Bars of up to 25 kg lie on this bed of a small band saw's vise, among dry chips, and 2,000 beds are needed a year. From the base's end (x), the vise's mid-line (y) and the base's top (z), the bars lie at z 48; the base has 9 mm holes at x 38 and 180, y ±71, the fixed jaw is 164 mm wide and meets the bed at x 240 with M10 bolts at y ±38, z 37, and an M10 stop rod enters at x 226, y −81, z 34. A Tr16 screw with a 12 mm journal at z 22 pushes back with 2500 N on a 26 x 9 mm thrust bearing at x 17, is held endwise by its hand wheel's 24 mm washer against the bed at x −2, and moves a nut whose tongue, 17.8 x 30 mm, travels 168 mm from x 31 and whose nose lifts against the bed with 3.9 kN.

Screw, nut and fixed jaw must stay in line under 2500 N, so one piece holds all three. It is sand cast in grey iron, with the hollow underside formed by a core, and milled where something mates. It is cast top down, so slag and gas rise away from the working face.

- The top is 14 mm thick beside its 18 mm slot, because the nut's nose lifts there with 3.9 kN.
- The slot runs from x 31 to 230. A 30 mm tongue gets its 168 mm of travel with 1 mm to spare.
- At the wheel end a boss 19 mm long takes the thrust and guides the journal.
- The other end widens to back the jaw over its full width. It is open below the top, because the 16 mm thread cannot pass the 12 mm bore and the screw has to enter from there.
- The feet stand outside the side walls, where their screws can be reached from above.

CAD program (build123d, mm):

```python
"""Vise bed."""

from math import radians, tan
from build123d import *

X, Y, Z = Vector(1, 0, 0), Vector(0, 1, 0), Vector(0, 0, 1)
CUT = Mode.SUBTRACT
DRAFT, BLEND = 1.5, 3
STOCK, LEAN_STOCK, SPOT = 3, 2, 1.5  # on large and small faces that are machined, and the depth of a spot face
SPOT_D = {8: 18, 10: 22}
BED_X, BED_HALF, BED_H, BED_TOP, BED_WALL = 3, 57, 48, 14, 7
BED_SLOT, BED_SLOT_X = 18, (31, 230)
BED_FOOT_H = 12
BED_BOLTS = [(x, y) for x in (38, 180) for y in (-71, 71)]
JAW_X = 240
JAW_HALF = 82
JAW_BOLT, JAW_BOLT_Y, JAW_BOLT_DROP, JAW_BOLT_DEPTH = 10, (-38, 38), 11, 21
SCREW_Z = 22
JOURNAL_D = 12
THRUST_X = 17
BOSS_X = -2
THRUST_B = 9
THRUST_ROOF = SCREW_Z + 15
ROD_X = 226
ROD_Y = 1 - JAW_HALF
ROD_Z = 34
ROD_D = 10
ROD_IN = 16
PITCH = {3: 0.5, 4: 0.7, 5: 0.8, 6: 1, 8: 1.25, 10: 1.5, 12: 1.75}
CORE = {3: 2.5, 4: 3.3, 5: 4.2, 6: 5, 8: 6.8, 10: 8.5}
CLEAR = {3: 3.4, 4: 4.5, 5: 5.5, 6: 6.6, 8: 9, 10: 11}


def aim(at, way, across=None):
    """The place at a point whose z axis points along way."""
    way = Vector(way).normalized()
    return Plane(at, across or (Y.cross(way) if abs(way.Y) < 0.9 else way.cross(Z) * way.Y), way).location


def point(frame, x=0, y=0, z=0):
    return (frame * Pos(x, y, z)).position


def way_of(frame, way=Z):
    return point(frame, *way) - frame.position


def outline(*corners):
    """A sketch through corners (x, y) or (x, y, radius)."""
    area = sum(a[0] * b[1] - b[0] * a[1] for a, b in zip(corners, corners[1:] + corners[:1]))
    with BuildSketch(mode=Mode.PRIVATE) as sketch:
        Polygon(*[c[:2] for c in corners[:: 1 if area > 0 else -1]], align=None)
        for corner in corners:
            if len(corner) == 3 and corner[2]:
                fillet(sketch.vertices().sort_by_distance((*corner[:2], 0))[0], corner[2])
    return sketch.sketch


def symmetric(*half):
    """An outline that is mirrored in the x axis."""
    return outline(*half, *[(x, -y, *r) for x, y, *r in half[::-1]])


def oblong(xs, ys, r=0):
    return outline((xs[0], ys[0], r), (xs[1], ys[0], r), (xs[1], ys[1], r), (xs[0], ys[1], r))


def prism(sketch, zs, mode=Mode.ADD, on=Location(), taper=0):
    """Extrudes a sketch from one height to another in the frame on."""
    extrude(on * Pos(0, 0, zs[0]) * sketch, abs(zs[1] - zs[0]), way_of(on) * (1 if zs[1] > zs[0] else -1), taper=taper, mode=mode)


ALONG_X = Plane.YZ.location  # sketches in y and z


def side_prism(sketch, ys, mode=Mode.ADD, on=Location()):
    """Extrudes a sketch in x and z along y."""
    prism(sketch, (-ys[1], -ys[0]), mode, on * Plane.XZ.location)


def rib(sketch, ys, on=Location()):
    """Extrudes a sketch in x and z along y; from ys at its top, both flanks widen by the draft."""
    box = sketch.bounding_box()
    lean = (box.size.Y + 2) * tan(radians(DRAFT))
    with BuildPart(mode=Mode.PRIVATE) as web:
        side_prism(sketch, (ys[0] - lean, ys[1] + lean), on=on)
        flanks = outline((ys[0] - lean, box.min.Y - 1), (ys[0], box.max.Y + 1), (ys[1], box.max.Y + 1), (ys[1] + lean, box.min.Y - 1))
        prism(flanks, (box.min.X - 1, box.max.X + 1), Mode.INTERSECT, on * ALONG_X)
    add(web.part)


def sharp_edges(part, hollow):
    """The inside corners of a part, or its ridges."""
    normals = {}
    for face in part.faces():
        for edge in face.edges():
            normals.setdefault(edge, []).append(face.normal_at(edge @ 0.5))
    sharp = {edge: pair[0] - pair[1] for edge, pair in normals.items() if len(pair) == 2 and pair[0].dot(pair[1]) < 0.9}
    return ShapeList(edge for edge, across in sharp.items() if part.solid().is_inside(edge @ 0.5 + across * 0.05) == hollow)


def inside_corners(part):
    return sharp_edges(part, hollow=True)


def machined(at, way):
    """Takes off all stock beyond a face."""
    split(bisect_by=Plane(at, z_dir=way), keep=Keep.BOTTOM)


def boss(d, at, way, length, mode=Mode.ADD, on=Location(), tip=None):
    with Locations(on * aim(at, way)):
        if tip is None:
            Cylinder(d / 2, length, align=(Align.CENTER, Align.CENTER, Align.MIN), mode=mode)
        else:
            Cone(d / 2, tip / 2, length, align=(Align.CENTER, Align.CENTER, Align.MIN), mode=mode)


def bore(d, at, way, depth, on=Location(), tip=None):
    boss(d, at, way, depth, CUT, on, tip)


def tapped(d, at, way, depth, on=Location()):
    """A blind thread with its core hole three pitches deeper."""
    bore(d, at, way, depth, on)
    bore(CORE[d], at, way, depth + 3 * PITCH[d], on)


def bed_slot():
    return oblong(BED_SLOT_X, (-BED_SLOT / 2, BED_SLOT / 2), 4.5)


def nut_way():
    """The underside of the bed's top, on which the nut's shoulders run; it is open under the fixed jaw."""
    return oblong((THRUST_X, JAW_X + 11), (-23, 23), 10.5)


def thrust_room():
    return oblong((THRUST_X, THRUST_X + THRUST_B + 10), (-12, 12), 6.5)


def vise_bed_pattern():
    sole, top = -STOCK, BED_H + STOCK
    with BuildPart(mode=Mode.PRIVATE) as bed:
        prism(symmetric((BED_X, BED_HALF, 3), (206, BED_HALF, 5), (216, JAW_HALF, 3), (JAW_X + STOCK, JAW_HALF, 2)), (top, sole), taper=-DRAFT)
        for x, y in BED_BOLTS:
            prism(oblong((x - 17, x + 15), sorted((0.7 * y, 1.18 * y)), 4), (sole, BED_FOOT_H), taper=2)
        rib(outline((-21.5, sole), (-20, SCREW_Z + 20, 19), (20, SCREW_Z + 20, 19), (21.5, sole)), (BOSS_X - LEAN_STOCK, BED_X + 2), Rot(0, 0, -90))
        fillet(inside_corners(bed.part), BLEND)
    return bed.part


def vise_bed_core():
    """The room under the top, and the arch in each side."""
    sole, ceiling, inner = -STOCK, BED_H - BED_TOP + 1, BED_HALF - BED_WALL + 1
    with BuildPart(mode=Mode.PRIVATE) as room:
        prism(symmetric((BED_X + BED_WALL, inner, 6), (216, inner, 6), (216, 26, 4), (233, 26, 6)), (sole, ceiling), taper=DRAFT)
        with BuildPart(mode=CUT):
            rib(outline((-15, -BED_H), (-13.5, 14 - SCREW_Z, 13), (13.5, 14 - SCREW_Z, 13), (15, -BED_H)), (BED_X, THRUST_X + LEAN_STOCK), Rot(180, 0, -90))
        fillet(room.edges(Select.NEW).filter_by_position(Axis.Z, sole, ceiling - 1), BLEND)
        fillet(room.edges().group_by(Axis.Z)[-1], 2.5)
        prism(oblong((THRUST_X + 9, BED_SLOT_X[1] - 5), (-16.5, 16.5), 7), (ceiling + 1, BED_H - BED_TOP - STOCK), CUT, taper=5)
        fillet(room.faces().sort_by(Axis.Z)[-1].inner_wires()[0].edges(), 2)
        side_prism(outline((69, sole), (80, 10, 5), (156, 10, 5), (162, sole)), (-70, 70))
    return room.part


def vise_bed_casting():
    with BuildPart() as bed:
        add(vise_bed_pattern())
        add(vise_bed_core(), mode=CUT)
    return bed.part


with BuildPart() as bed:
    add(vise_bed_casting())
    for at, way in (((0, 0, 0), -Z), ((0, 0, BED_H), Z), ((JAW_X, 0, 0), X), ((BOSS_X, 0, 0), -X)):
        machined(at, way)
    prism(nut_way(), (0, BED_H - BED_TOP), CUT)
    prism(thrust_room(), (0, THRUST_ROOF), CUT)
    prism(bed_slot(), (BED_H - BED_TOP, BED_H), CUT)
    bore(JOURNAL_D, (BOSS_X, 0, SCREW_Z), X, 30)
    for at in BED_BOLTS:
        bore(CLEAR[8], at, Z, BED_FOOT_H)
        bore(SPOT_D[8], (*at, BED_FOOT_H - SPOT), Z, 2 * SPOT)
    for y in JAW_BOLT_Y:
        tapped(JAW_BOLT, (JAW_X, y, BED_H - JAW_BOLT_DROP), -X, JAW_BOLT_DEPTH)
    bore(SPOT_D[10], (ROD_X, ROD_Y, ROD_Z), -Y, 2 * SPOT)
    tapped(ROD_D, (ROD_X, ROD_Y, ROD_Z), Y, ROD_IN + 3)

result = bed.part
```
